Turning a music box's crank once must move its drum on by one tooth of a plastic wheel, and when the hand lets go the drum must stay where it is. The wheel has 32 straight teeth of module 0.4 and 20 degree pressure angle, and its axis crosses the crank's at a right angle, 9 mm away. The wheel drives the drum one way only: when the crank is turned clockwise, seen from its handle, the teeth in mesh must move towards the handle. The crank is a plated wire of 2.51 mm with a straight knurl 4 mm long and 2.6 mm over its crests; the part is slid along the wire to that knurl and must hold 20 N mm there. Posts stand 8 mm to one side of the wheel's axis and 11 mm to the other; the mesh is greased, and 200,000 are needed a year.

One tooth a turn means a single-start worm, and the way the teeth must move makes it right-handed. The wheel's pitch radius is 6.4 mm, so 2.6 mm remains for the worm's, and the outside diameter is 6 mm. With a lead of 1.257 mm the lead angle is only 4.4 degrees: friction above about 0.07 keeps the wheel from driving it back.

I turn it from C360 brass bar, which cuts cleanly and runs well on plastic. The thread gap is widened for 0.18 mm of backlash, and 0.8 mm chamfers finish the ends. A length of 6 mm gives nearly five turns and stays clear of both posts.

The 2.52 mm bore slides freely over the plated wire and grips only on the knurl, by 0.08 mm on the diameter. A countersink at the leading end guides it on. Between bore and thread root 0.8 mm of brass remains to take the press fit.

CAD program (build123d, mm):

```python
"""Worm."""

from math import ceil, pi, radians, tan
from build123d import *

WIRE = 2.5
WIRE_CHAMFER = 0.3  # leads the shaft into the worm
MODULE = 0.4
PRESSURE_ANGLE = 20
BACKLASH = 0.18
DEDENDUM = 1.35 * MODULE
LEAD = pi * MODULE
WORM_D, WORM_L, WORM_BORE = 6, 6, 2.52
WORM_R = WORM_D / 2 - MODULE
WORM_ROOT, WORM_CHAMFER = WORM_R - DEDENDUM, 2 * MODULE
GAP_FLOOR = LEAD / 2 + BACKLASH - 2 * DEDENDUM * tan(radians(PRESSURE_ANGLE))

depth, turns = 3 * MODULE, ceil(WORM_L / 2 / LEAD)
mouth = GAP_FLOOR + 2 * depth * tan(radians(PRESSURE_ANGLE))
with BuildPart() as turn:  # one turn of the gap between the threads
    with BuildLine():
        helix = Helix(LEAD, LEAD, WORM_R)
    with BuildSketch(Plane.XZ):
        Polygon((WORM_ROOT, GAP_FLOOR / 2), (WORM_ROOT, -GAP_FLOOR / 2),
                (WORM_ROOT + depth, -mouth / 2), (WORM_ROOT + depth, mouth / 2), align=None)
    sweep(path=helix, is_frenet=True)
with BuildPart() as worm:
    Cylinder(WORM_D / 2, WORM_L)
    chamfer(worm.edges().filter_by(GeomType.CIRCLE), WORM_CHAMFER)
    for k in range(-turns, turns):
        add(turn.part.moved(Pos(0, 0, k * LEAD)), mode=Mode.SUBTRACT)
    with Locations((0, 0, WORM_L / 2)):
        CounterSinkHole(WORM_BORE / 2, WIRE / 2 + WIRE_CHAMFER, counter_sink_angle=90)

result = worm.part
```
